A round water separator in a vacuum line needs a piece inside its inlet that sets the incoming wet air turning round the vessel. Take the vessel's axis and floor as datum. The bore is 146.4 mm. The inlet socket, 20 mm outside and 9.7 mm in bore, ends inside at x = -70, y = 0, 86 mm above the floor, and points at the axis. A level rod of 6 mm stands on the axis. A 40 mm filter hangs at x = -45, y = 0, down to 121 mm above the floor, and a 16 mm drain tube stands at x = 22, y = 39. Water rises to about 45 mm. The air is 80 kPa below atmosphere and carries grinding slurry; the socket is 304 stainless. Thirty are needed a year.

The air arrives pointing at the level rod, so it has to be turned aside before the middle. I bend a 12.7 x 1.5 mm tube through 90° in the horizontal plane, away from the drain tube. Its 9.7 mm bore continues the socket's without a step, and its end butts on the socket's face for a weld. That, and the slurry, make it 304, passivated after welding.

The bend radius is 25 mm, about twice the diameter, with 20 mm straight before it and 25 mm after. The outlet's centreline passes 25 mm from the vessel's axis, which gives the air its turn. The tube comes nearest to the rod on its bend, whose centre lies at x = -50, y = -25, and clears it by √(50² + 25²) - 25 - 6.35 - 3 = 21.6 mm; its outlet stays about 14 mm from the wall. Its underside is 80 mm above the floor, well over the water.

CAD program (build123d, mm):

```python
"""Swirl tube. The origin is the middle of the socket's inner end; x points down, y to the vessel's -y, and z to its -x, out through the socket."""

from build123d import *

PIPE_WALL = 1.5
SWIRL_D = 12.7
SWIRL_BEND = 25
SWIRL_PATH = [(0, 0, 0), (0, 0, -45), (0, 50, -45)]
CUT = Mode.SUBTRACT
points = SWIRL_PATH
radius = SWIRL_BEND
d = SWIRL_D
wall = PIPE_WALL

with BuildPart() as tube:
    with BuildLine() as path:
        FilletPolyline(*points, radius=radius)
    with BuildSketch(Plane(points[0], z_dir=Vector(points[1]) - Vector(points[0]))):
        Circle(d / 2)
        Circle(d / 2 - wall, mode=CUT)
    sweep(path=path.wire())

result = tube.part
```
